We need the bottom cross-member for the service side of a welding table's eight-sided base. Take the floor and the middle of that side as datums.

It fits between two upright posts. Their facing sides each lean 22.5 degrees, so the gap is 641 mm at the front plane and 599 mm at 50 mm behind it. The member's underside is 110 mm above the floor.

A removable door lies against its front, with holes for M6 screws 160 mm up, at 150 and 260 mm either side of the middle. A terminal box stands on top, 210 mm up. Its two feet take M6 screws 104 mm either side of the middle, 25 mm behind the front.

When the table stops hard, each end sees up to 200 N m of bending in the plane of the side. 40 a year.

The heights leave 100 mm between underside and box, and the gap is given over a depth of 50 mm, so a 50 x 100 mm box section fills the place. It is S235, which welds readily to the posts. Standing on edge, with a 5 mm wall, it has a section modulus of about 33,300 mm3. The 200 N m then makes only 6 MPa, so stiffness comes free.

Both ends are sawn 22.5 degrees off square to lie flat on the posts. The length on the axis is 620 mm.

The 5 mm wall holds five turns of an M6 thread, enough for a sheet door and a small box without nuts inside a closed tube. Four threads go in the front and two in the top. They are tapped after welding, because the weld would pull holes made earlier out of line with the door.

The model, in FreeCAD:

```python
"""Door sill. The origin is its middle, 160 above the floor and 25 behind its front; x runs along it, z is up, and the door's side looks along -y."""

import math

import FreeCAD as App
import Part
from FreeCAD import Vector

UP = Vector(0, 0, 1)
RIGHT = Vector(0, -1, 0)


def tapped(size, at, out, depth):
    """What a tapped through hole takes away, with 1 to spare at both ends."""
    return Part.makeCylinder(size / 2, depth + 2, at + out, out * -1)


FACETS = 8
POST = 80
RAIL = 50
RAIL_WALL = 5
SILL = 100
APOTHEM = 878
DOOR_SCREWS = (-260, -150, 150, 260)
TERMINAL_LUGS = (104, 6)


def rounded_bar(length, w, h, radius):
    """A bar along x with its middle on the origin and its long edges rounded."""
    bar = Part.makeBox(length, w, h, Vector(-length / 2, -w / 2, -h / 2))
    return bar.makeFillet(radius, [e for e in bar.Edges if e.BoundBox.XLength > length / 2])


def tube(w, h, wall, length, start=0, end=0):
    """A box section along x with its middle on the origin. An end's mitre moves it by tan(mitre) * y."""
    rough = length + 4 * w
    piece = rounded_bar(rough, w, h, wall + 1).cut(rounded_bar(rough + 2, w - 2 * wall, h - 2 * wall, 1))
    start_shift = w * math.tan(math.radians(start))
    end_shift = w * math.tan(math.radians(end))
    outline = Part.makePolygon([
        Vector(-length / 2 - start_shift, -w, -h),
        Vector(length / 2 - end_shift, -w, -h),
        Vector(length / 2 + end_shift, w, -h),
        Vector(-length / 2 + start_shift, w, -h),
        Vector(-length / 2 - start_shift, -w, -h),
    ])
    return piece.common(Part.Face(outline).extrude(Vector(0, 0, 2 * h)))


HALF_FACET = 180 / FACETS


def half_span(r):
    """Half the gap between two posts, at this distance from the table's axis."""
    return r * math.tan(math.radians(HALF_FACET)) - POST / 2 / math.cos(math.radians(HALF_FACET))


DOOR_THREADS = [tapped(6, Vector(x, -RAIL / 2, 0), RIGHT, RAIL_WALL) for x in DOOR_SCREWS]
TERMINAL_BOLTS = [tapped(6, Vector(x, 0, SILL / 2), UP, RAIL_WALL) for x in (-TERMINAL_LUGS[0], TERMINAL_LUGS[0])]

sill = tube(RAIL, SILL, RAIL_WALL, 2 * half_span(APOTHEM - RAIL / 2), HALF_FACET, -HALF_FACET)
result = sill.cut(DOOR_THREADS + TERMINAL_BOLTS)
Part.show(result)
```
